The rod carries a signal from a disconnector's shaft, outdoors, into a sealed box: blades moving, so don't close the breaker.

Positions along its axis from the wall's outer face, outward positive:
- Cam: its low rim is at +68. Its lobe, with 45° ramps, pushes the rod 8 mm inward; a spring of 23 to 43 N returns it.
- Guide bush, 12 mm bore: +48 to +54
- Sealing bore 12.1 mm: -12 to +4, then 13 mm wide to +13
- Inside, a hub with an M8 thread 15 mm deep, its face at -43. The rod's length to it must be adjustable by 3 mm each way, from outside, after assembly.

If the breaker is closed, the rod is stopped after 0.75 mm. A forced lever then loads its nose with 4 kN across and 3 kN along. 600 a year.

The forced lever sizes the rod. Its nose is loaded about 12 mm beyond the bush, so 4 kN x 12 mm bends an 11.95 mm rod with up to 48 N·m, or about 285 N/mm², and the 3 kN along it add 27. Annealed 420 stainless yields at about 345: enough, without much to spare.

It is turned and ground, 122.5 mm long. The nose is a dome of 5.8 mm radius that rides up the ramps, induction-hardened because it rubs on the cam. A 2 mm groove, 9.6 mm across, holds an O-ring at the wall face; over the 8 mm stroke it stays within the sealing bore.

The inner end is an M8 stud, 23.5 mm long, that enters the hub by 11.5 mm and leaves room for a lock nut and 3 mm of setting either way. Two flats, 10 mm apart, take the spanner. They lie between +24 and +33, and so never reach the bush or the bore.

The part in build123d (millimetres):

```python
"""Interlock rod, along z: the wall's outer face is at z = -125, and outward is toward -z. Once assembled, with the breaker closed and the box still open, it is turned by its flats until a feeler of 0.75 fits between the hub and what stops it, and locked."""

from math import acos, sin, tan
from build123d import *

SIDES = (-1, 1)
RUN = 0.05  # running clearance, off the shaft
BOX_W = 250
FACE = BOX_W / 2
SHAFT = (-225, 225)
LOCK_ARM_Y = -60
LOCK_CAM_R = 32
HALF_D = 12
LOCK_HUB_L = 22
LOCK_HUB_Y = LOCK_ARM_Y - LOCK_HUB_L
LOCK_STUD, LOCK_FLATS, LOCK_FLATS_Y, LOCK_FLATS_L = (LOCK_HUB_Y - 12, LOCK_HUB_Y + 11.5), 10, -158, 9  # the M8 end sets the rod's length to the hub, 3 either way


def outline(points):
    """A face through corners (u, v) or (u, v, radius)."""
    runs = []
    for before, corner, after in zip([points[-1], *points], points, [*points[1:], points[0]]):
        here = Vector(corner[:2])
        if len(corner) == 2:
            runs.append([here])
            continue
        a, b = ((Vector(p[:2]) - here).normalized() for p in (before, after))
        half, radius = acos(a.dot(b)) / 2, corner[2]
        runs.append([here + a * (radius / tan(half)), here + (a + b).normalized() * (radius / sin(half) - radius), here + b * (radius / tan(half))])
    edges = []
    for run, following in zip(runs, [*runs[1:], runs[0]]):
        if len(run) == 3:
            edges.append(Edge.make_three_point_arc(*run))
        if (following[0] - run[-1]).length > 1e-6:
            edges.append(Edge.make_line(run[-1], following[0]))
    face = Face(Wire(edges))
    return face if face.normal_at().Z > 0 else -face


def lathe(points):
    """A half section (radius, z) to revolve about Z."""
    return Plane.XZ * outline(points)


def stepped(start, *steps, bore=0, edge=0.5):
    """The half section of a turned piece from z = start; each step is (diameter, z at its end). Both ends are chamfered."""
    points, z = [], start
    for d, end in steps:
        points += [(d / 2, z), (d / 2, end)]
        z = end
    first, last = points[0][0], points[-1][0]
    return lathe([(bore / 2, start), (first - edge, start), (first, start + edge), *points[1:-1], (last, z - edge), (last - edge, z), (bore / 2, z)])


def two_flats_on(d, flats, z, length):
    """Two flats that face x, from z on, on the round piece that is being built."""
    with Locations(*[(s * (flats + d) / 2, 0, z + length / 2) for s in SIDES]):
        Box(d, d, length, mode=Mode.SUBTRACT)


def seal_groove(d, z):
    """Steps of a shaft up to and through the groove of an O-ring of 1.5 cord."""
    return (d - RUN, z - 1), (d - 2.4, z + 1)


with BuildPart() as rod:
    nose = SHAFT[0] + LOCK_CAM_R
    revolve(stepped(nose + 8, *seal_groove(HALF_D, -FACE), (HALF_D - RUN, LOCK_STUD[0]), (8, LOCK_STUD[1])))
    revolve(lathe([(0, nose), ((HALF_D - RUN) / 2, nose, 5.8), ((HALF_D - RUN) / 2, nose + 10), (0, nose + 10)]))
    two_flats_on(HALF_D, LOCK_FLATS, LOCK_FLATS_Y, LOCK_FLATS_L)

result = rod.part
```
